While a 12 kV switch opens, a sliding arcing rod carries the current for a moment. A sliding contact must pass it from the rod to the brass bush around it.
- Rod: 4 mm, silver plated, sliding 24 mm along the bush's axis and snapping back at about 5 m/s.
- Bush: 16 mm long, bore 6 mm. An 8 mm cross hole pierces its wall at mid-length, so only the first 4 mm at either end give an unbroken seat.
- Against one end face of the bush bears a coil spring, 7 mm across, round the rod. Against the other rests a plastic liner, which must seat flat.
- Current: up to 1.3 kA, for part of a 0.12 s opening stroke.
- 2,000 operations without adjustment.
- Three per switch, 6,000 a year.

Contact pressure has to come from the part itself, since only 1 mm is free all round between rod and bush. Beryllium copper is both springy and a fair conductor. Turned from bar that is already hardened, it needs no heat treatment that could distort the thin fingers.

Two saw cuts, 0.8 mm wide, part the sleeve into four fingers 11.5 mm long with 0.5 mm walls. A bead at their tips is bored to 3.7 mm, so the 4 mm rod spreads each finger by 0.15 mm. Outside they measure 5.4 mm, which leaves room for that in the 6 mm bore.

The solid foot is 6.04 mm across and is pressed into the bush. It is 3.5 mm long and ends just before the cross hole. The fingers stop 0.5 mm inside the bush's other end, so the liner seats on brass. They have 6.1 mm² in all: 1,300 / 6.1 = 213 A/mm², to be proved by test. Silver plating lowers the contact resistance.

The part in OpenSCAD (millimetres):

```openscad
// Rod wiper.

$fn = 96;

BUSH_HALF = 8;
LINER_D = 14;
SLIT_W = 0.8;
BEAD_L = 1;
WIPER_D = 5.4;
WIPER_BORE = 4.4;
WIPER_BEAD = 3.7;
WIPER_SEAT = 6;
WIPER_ROOT = -4;
PRESS = 0.04;  // interference of a press fit

// Two saw cuts that part a sleeve into four fingers.
module slits(start, to) {
    for (a = [0, 90])
        rotate([0, 0, a])
            translate([-SLIT_W / 2, -LINER_D / 2, start])
                cube([SLIT_W, LINER_D, to - start]);
}

// Its four sprung fingers take the current off the sliding rod
module rod_wiper() {
    foot = (WIPER_SEAT + PRESS) / 2;
    rim = WIPER_D / 2;
    room = WIPER_BORE / 2;
    bead = WIPER_BEAD / 2;
    end = BUSH_HALF - 0.5;
    root = WIPER_ROOT - 0.5;

    difference() {
        rotate_extrude()
            polygon([
                [foot, -BUSH_HALF],
                [foot, root],
                [rim, WIPER_ROOT],
                [rim, end],
                [bead, end],
                [bead, end - BEAD_L],
                [room, end - BEAD_L - 0.2],
                [room, -BUSH_HALF]
            ]);
        slits(WIPER_ROOT, BUSH_HALF);
    }
}

rod_wiper();
```
